A sprocket hub slides on a keyed 35 mm shaft and has to be held there endwise. Your part closes the joint at the outer end.

With the hub's end face as zero, the shaft ends 2 mm inside it and has an M12 thread in its middle. The hub's bore is 35 mm with a 0.5 mm chamfer, and its end face is 60 mm across. The screw's head is 18 mm across. When the robot skids sideways, up to 2 kN tries to pull the hub off; the screw is tightened to hold it with 5 kN. A cover plate lies 52 mm outside the hub's face. Mud, water and road salt reach this place. The hub comes off whenever a sprocket wears out. We need 40 a year.

Because the shaft ends 2 mm inside the hub, a plain disc can bridge the bore and press on the hub alone. Nothing needs a spigot, since the shaft already centres the hub.

The disc is 50 mm across, so it bears on a ring about 6 mm wide outside the bore's chamfer. The middle hole is 13.5 mm, the usual clearance for M12.

Thickness follows from bending. The clamp force acts at about 8 mm radius under the screw's head and is carried at about 21 mm: 5,000 × 13 / 2π = 10,300 N mm on a section 18 × 6 mm, or about 95 MPa. Stainless 304 yields at about 205, so 6 mm is enough. The screw must not be tightened to its own limit, though, or the disc would dish.

It is turned and parted from 304 bar, then passivated, because salt and mud would strip a coating here.

The part in build123d (millimetres):

```python
"""Hub cap."""

from typing import NamedTuple
from build123d import *

class Round(NamedTuple):
    """A turned form from z = 0 up. Steps are (diameter, length) or, for a cone, (diameter, length, end diameter);
    a bore step of diameter 0 is solid. Grooves and, in the bore, recesses are (diameter, from z, width), radii (diameter, z, radius).
    Reliefs are recesses with sloped flanks, which an O-ring slides over: (diameter, bore, middle z, width of the floor)."""
    outside: list
    bore: list = []
    grooves: list = []
    radii: list = []
    edge: float = 0.5
    recesses: list = []
    reliefs: list = []


CLEAR = {3: 3.4, 4: 4.5, 5: 5.5, 6: 6.6, 8: 9, 10: 11, 12: 13.5, 16: 18, 20: 20.5}
SEAL_RAMP = 2.5  # an O-ring is led in over this length, 1 a side: 22 degrees
HUB_CAP = Round([(50, 6)], [(CLEAR[12], 6)])
UP = (Align.CENTER, Align.CENTER, Align.MIN)


def length(form):
    return sum(step[1] for step in form.outside)


def chain(steps):
    """The corners (radius, z) of a row of steps."""
    points, z = [], 0
    for d, long, *cone in steps:
        points += [(d / 2, z), ((cone[0] if cone else d) / 2, z + long)]
        z = round(z + long, 4)
    points = [(round(r, 4), round(z, 4)) for r, z in points]
    return [p for k, p in enumerate(points) if k == 0 or p != points[k - 1]]


def half_section(form):
    """The sketch of a turned form, with its lead-in chamfers and radii."""
    inner = chain(form.bore or [(0, length(form))])
    solid = [k for k, (r, z) in enumerate(inner) if r == 0]
    points = chain(form.outside) + inner[:solid[0] + 1][::-1] if solid and solid[0] else chain(form.outside) + inner[::-1]
    if solid and solid[0]:
        points.insert(len(chain(form.outside)), (0, length(form)))
    rounded = {(d / 2, z): r for d, z, r in form.radii}
    corners = []
    for a, b, c in zip(points[-1:] + points, points, points[1:] + points[:1]):
        u, v = Vector(b) - Vector(a), Vector(c) - Vector(b)
        if b[0] > 0 and b not in rounded and u.cross(v).Z > 0 and abs(u.dot(v)) < 1e-6 and min(u.length, v.length) > 2.4 * form.edge > 0:
            corners.append(b)
    with BuildSketch() as section:
        Polygon(*points, align=None)
        near = lambda p: section.vertices().sort_by_distance(p)[0]
        if corners:
            chamfer([near(p) for p in corners], form.edge)
        for p, r in rounded.items():
            fillet(near(p), r)
    return section.sketch


def turned(form):
    revolve(Plane.XZ * half_section(form), Axis.Z)
    for d, z, width in form.grooves:
        with BuildSketch() as groove:
            with Locations((d / 2, z)):
                Rectangle(100, width, align=(Align.MIN, Align.MIN))
        revolve(Plane.XZ * groove.sketch, Axis.Z, mode=Mode.SUBTRACT)
    for d, z, width in form.recesses:
        rod(d, z, z + width, mode=Mode.SUBTRACT)
    for d, bore, z, width in form.reliefs:
        flank = [(bore / 2 - 1, width / 2 + SEAL_RAMP), (bore / 2, width / 2 + SEAL_RAMP), (d / 2, width / 2)]
        revolve(Plane.XZ * outline([(r, z - h) for r, h in flank] + [(r, z + h) for r, h in flank[::-1]]), Axis.Z, mode=Mode.SUBTRACT)


def rod(d, z0, z1, at=(0, 0), mode=Mode.ADD):
    with Locations((*at, z0)):
        Cylinder(d / 2, z1 - z0, align=UP, mode=mode)


def outline(points, r=0):
    with BuildSketch() as shape:
        turning = sum(a[0] * b[1] - a[1] * b[0] for a, b in zip(points, points[1:] + points[:1]))
        Polygon(*(points if turning > 0 else points[::-1]), align=None)
        if r:
            fillet(shape.vertices(), r)
    return shape.sketch


form = HUB_CAP

with BuildPart() as piece:
    turned(form)

result = piece.part
```
